This part closes the front of a stepper motor, carries its front bearing and bolts the whole 2.46 kg motor to a machine. Measure from the mounting face, on the shaft's axis.

- Machine: 86 mm square NEMA 34 face, four M6 screws on a 69.6 mm square, but a 60 mm locating bore, where the standard has 73 mm.
- Stator: starts at 19.5 mm; bore 49.15 H6; 86 mm square with 14 mm recessed corners. The air gap is only 0.075 mm, so bearing and bore must be concentric. The 49 mm rotor starts at 21.6 mm, inside the bore.
- Winding: reaches 9 mm forward of the stator, between radii of 26.5 and 41 mm. Three 1.6 mm pegs on its insulator reach 12 mm; they stand 39.9 mm from the axis, each 22.5 degrees off a centre line.
- Bearing: 40 mm outside, 12 wide, front face at 4.5 mm. Only its outer ring may touch.
- Four M4 tie screws, one per side, 38.3 and 24.5 mm from the centre lines. Seen from the machine, each lies anticlockwise of the middle of its side. Their heads, 8 mm wide and 3.1 high, must stay below the mounting face.
- A 14 mm shaft passes through.

The bearing sees 183 N across and up to 70 N forward. We need 20,000 a year.

The gap decides the machining: the 40 mm bearing seat, the face that meets the stator and a 49.16 mm spigot, pressed 1.6 mm into the stator bore, are turned in one chucking. The mounting face, pilot, recess and holes are machined too. The rest can stay as cast, so at 20,000 a year this is an A380 die casting, painted outside its machined faces.

The flange is 8.5 mm thick. Behind it the body follows the stator's recessed corners, so the M6 screws can be reached. The walls are about 3.2 mm at the stator face. The bearing hub stays inside the winding, and eight ribs, about 3 mm wide at the foot and 5 high, carry its 183 N out to the walls. The ribs stop 2 mm short of the winding and pass between its three pegs.

The bearing pocket's floor is relieved by 0.7 mm in the middle, so only the outer ring seats. Pockets 4.5 mm deep leave the tie screw heads 1.4 mm below the mounting face. The pilot is 60 mm across and 1.6 high, and the shaft hole is 17 mm.

CAD program (CadQuery, mm):

```python
"""Front bell."""

from math import cos, radians, sin, tan
import cadquery as cq

FRAME = 86
FLANGE_T, FLANGE_R = 8.5, 5
MOUNT_SQUARE, MOUNT_D = 69.6, 6.5
PILOT_D, PILOT_H = 60, 1.6
RECESS_D, RECESS_DEPTH, SHAFT_HOLE_D = 36, 3, 17
NOTCH, EDGE_R, NOTCH_R = 14, 3, 5
FRONT_L = 19.5
TIE_X, TIE_Y, TIE_HOLE_D = 24.5, 38.3, 4.5
TIE_POCKET_W, TIE_POCKET_DEPTH = 10, 4.5
STOCK = 0.5
WALL = 3.5
FLOOR_T = 3.5
ROOT_R = 1.2
FRONT_DRAFT = 1.6
CORE_DRAFT = 2.5
RIB_DRAFT = 4.5
RIB_T, RIB_H = 3, 5
TIE_BOSS_D = 8
POCKET_WALL = 2.5
SPIGOT_H, SPIGOT_LAND, SPIGOT_GRIP = 1.6, 1.9, 0.01  # k6 in the stack's H6 bore: the bells are pressed home
RELIEF_D, RELIEF_DEPTH = 33, 0.7  # the front seat touches the outer ring only
LEAD_IN = 0.3
BEARING_OD = 40
FRONT_BEARING_AT = 4.5
ROTOR_D = 49
AIR_GAP = 0.075
STATOR_BORE = ROTOR_D + 2 * AIR_GAP
POLES = 8


def turned(points, angle):
    """Points (x, y, ...) turned about the axis."""
    c, s = cos(radians(angle)), sin(radians(angle))
    return [(x * c - y * s, x * s + y * c, *rest) for x, y, *rest in points]


def four_times(points):
    return [p for k in range(4) for p in turned(points, 90 * k)]


def slope(angle):
    return tan(radians(angle))


TIE_POINTS = four_times([(TIE_Y, -TIE_X)])
MOUNT_POINTS = four_times([(MOUNT_SQUARE / 2, MOUNT_SQUARE / 2)])


def body_corners():
    half, arm = FRAME / 2, FRAME / 2 - NOTCH
    return four_times([(half, arm, EDGE_R), (arm, arm, NOTCH_R), (arm, half, EDGE_R)])


def profile(corners):
    """A sketch through corners, each rounded by its own radius."""
    points = [c[:2] for c in corners]
    sketch = cq.Sketch().polygon(points + points[:1])
    for x, y, r in corners:
        if r:
            sketch = sketch.vertices(cq.selectors.NearestToPointSelector((x, y, 0))).fillet(r).reset()
    return sketch


def drafted(sketch, start, end, angle, end_r=0):
    """A prism from the sketch at height start to height end, which narrows by the draft angle; end_r rounds its far edge."""
    prism = cq.Workplane("XY").placeSketch(sketch).extrude(end - start, taper=angle).translate((0, 0, start))
    if end_r:
        prism = prism.faces(">Z" if end > start else "<Z").edges().fillet(end_r)
    return prism


def rectangle(x0, x1, y0, y1, radius=0):
    return profile([(x0, y0, radius), (x1, y0, radius), (x1, y1, radius), (x0, y1, radius)])


def revolved(points):
    """A solid of revolution about Z through corners (r, z) or (r, z, radius)."""
    sketch = profile([(*p, 0)[:3] for p in points])
    return cq.Workplane("XZ").placeSketch(sketch).revolve(360, (0, 0, 0), (0, 1, 0))


def pin(d, start, end, angle):
    """A round boss or core pin of diameter d at height start, which narrows toward end."""
    return revolved([(0, start), (d / 2, start), (d / 2 - abs(end - start) * slope(angle), end), (0, end)])


def polar(solid, count):
    """Copies of a solid, spaced evenly about Z."""
    return [solid.rotate((0, 0, 0), (0, 0, 1), 360 / count * k) for k in range(count)]


SPIGOT_D = STATOR_BORE + SPIGOT_GRIP
HUB_CAST_R, SEAT_CAST_R = STATOR_BORE / 2 + STOCK, BEARING_OD / 2 - LEAD_IN


def winding_room_face():
    """An octagon that leaves a boss round each tie screw, and opens into the four lobes that have none."""
    half, arm = FRAME / 2 - WALL, FRAME / 2 - NOTCH - WALL
    diagonal = TIE_X + TIE_Y - TIE_BOSS_D * cos(radians(45))  # x + y along the slanted side
    return profile(four_times([(half, arm, 2.5), (diagonal - arm, arm, 3), (diagonal - half, half, 2.5)]))


def tie_pocket(grow=0):
    """The pocket for a tie screw's head, open to the flange's edge; grown, it is the metal round it."""
    r = TIE_POCKET_W / 2 + TIE_POCKET_DEPTH * slope(RIB_DRAFT) + grow
    corners = [(TIE_Y - r, -TIE_X - r, r - 0.1), (FRAME, -TIE_X - r, 0), (FRAME, -TIE_X + r, 0), (TIE_Y - r, -TIE_X + r, r - 0.1)]
    return drafted(profile(corners), -STOCK, TIE_POCKET_DEPTH + grow, RIB_DRAFT)


def bell_cuts(face, way, seat):
    """What the lathe takes off a bell in one chucking: stator face, spigot, bearing seat. way: +1 if the hub points to +Z."""
    z = lambda height: face + way * height
    r, bore, top = SPIGOT_D / 2, BEARING_OD / 2, SPIGOT_H
    return revolved([(0, z(3)), (FRAME, z(3)), (FRAME, face), (HUB_CAST_R + 2, face), (HUB_CAST_R + 2, z(top - SPIGOT_LAND)), (r, z(top - SPIGOT_LAND)),
                     (r, z(top - LEAD_IN)), (r - LEAD_IN, z(top)), (bore + STOCK, z(top)), (bore, z(top - STOCK)), (bore, seat), (0, seat)])


def front_bell_casting():
    """The front bell as it leaves the die, which parts at the back of the flange."""
    top, hub_top = FRONT_L + STOCK, FRONT_L + SPIGOT_H
    hub_root = HUB_CAST_R + (hub_top - FLOOR_T) * slope(CORE_DRAFT)
    pocket_floor, relief_floor, recess_floor = FRONT_BEARING_AT + LEAD_IN, FRONT_BEARING_AT - RELIEF_DEPTH, RECESS_DEPTH - PILOT_H - STOCK
    pocket_root = SEAT_CAST_R - (hub_top - pocket_floor) * slope(CORE_DRAFT)

    winding_room = drafted(winding_room_face(), top, FLOOR_T, CORE_DRAFT, ROOT_R)
    for boss in polar(tie_pocket(POCKET_WALL), 4):
        winding_room = winding_room.cut(boss)

    casting = (
        drafted(rectangle(-FRAME / 2, FRAME / 2, -FRAME / 2, FRAME / 2, FLANGE_R), FLANGE_T, -STOCK, FRONT_DRAFT)
        .union(drafted(profile(body_corners()), FLANGE_T, top, FRONT_DRAFT))
        .union(pin(PILOT_D + 2 * STOCK, -STOCK, -PILOT_H, 5))
        .cut(winding_room)
    )

    # Bearing hub, tied to the walls by eight ribs
    casting = casting.union(revolved([(0, 1), (hub_root + 2, 1), (hub_root + 2, FLOOR_T), (hub_root, FLOOR_T, ROOT_R), (HUB_CAST_R, hub_top), (0, hub_top)]))
    rib = drafted(rectangle(BEARING_OD / 2 + 2, FRAME / 2 - 2, -RIB_T / 2, RIB_T / 2), FLOOR_T - 1, FLOOR_T + RIB_H, RIB_DRAFT, 0.8)
    for r in polar(rib, POLES):
        casting = casting.union(r)
    casting = casting.cut(revolved([
        (0, hub_top), (SEAT_CAST_R, hub_top), (pocket_root, pocket_floor, 0.8), (RELIEF_D / 2, pocket_floor), (RELIEF_D / 2 - 1, relief_floor),
        (SHAFT_HOLE_D / 2 - STOCK, relief_floor), (SHAFT_HOLE_D / 2 - 2 * STOCK, recess_floor), (RECESS_D / 2 - 0.8, recess_floor, 0.8),
        (RECESS_D / 2 - STOCK, -PILOT_H), (0, -PILOT_H)]))

    for pocket in polar(tie_pocket(), 4):
        casting = casting.cut(pocket)
    tie_pin = pin(TIE_HOLE_D - LEAD_IN, top, TIE_POCKET_DEPTH, CORE_DRAFT)
    for x, y in TIE_POINTS:
        casting = casting.cut(tie_pin.translate((x, y, 0)))
    mount_pin = pin(MOUNT_D - STOCK, -STOCK, FLANGE_T, RIB_DRAFT)
    for x, y in MOUNT_POINTS:
        casting = casting.cut(mount_pin.translate((x, y, 0)))
    return casting


floor, r = RECESS_DEPTH - PILOT_H, PILOT_D / 2
bell = front_bell_casting().cut(bell_cuts(FRONT_L, 1, FRONT_BEARING_AT))
# Flange face, pilot and recess
bell = bell.cut(revolved([(r - LEAD_IN, -PILOT_H), (r, LEAD_IN - PILOT_H), (r, 0), (FRAME, 0), (FRAME, -3), (0, -3), (0, floor), (RECESS_D / 2, floor),
                          (RECESS_D / 2, STOCK - PILOT_H), (RECESS_D / 2 + STOCK, -PILOT_H)]))
bell = (
    bell.copyWorkplane(cq.Workplane("XY", origin=(0, 0, FRONT_L + SPIGOT_H)))
    .pushPoints([(0, 0)])
    .hole(SHAFT_HOLE_D)
    .pushPoints(TIE_POINTS)
    .hole(TIE_HOLE_D)
)
bell = (
    bell.copyWorkplane(cq.Workplane(cq.Plane((0, 0, 0), (1, 0, 0), (0, 0, -1))))
    .pushPoints(MOUNT_POINTS)
    .cskHole(MOUNT_D, MOUNT_D + 2 * LEAD_IN, 90)
)

result = bell
```
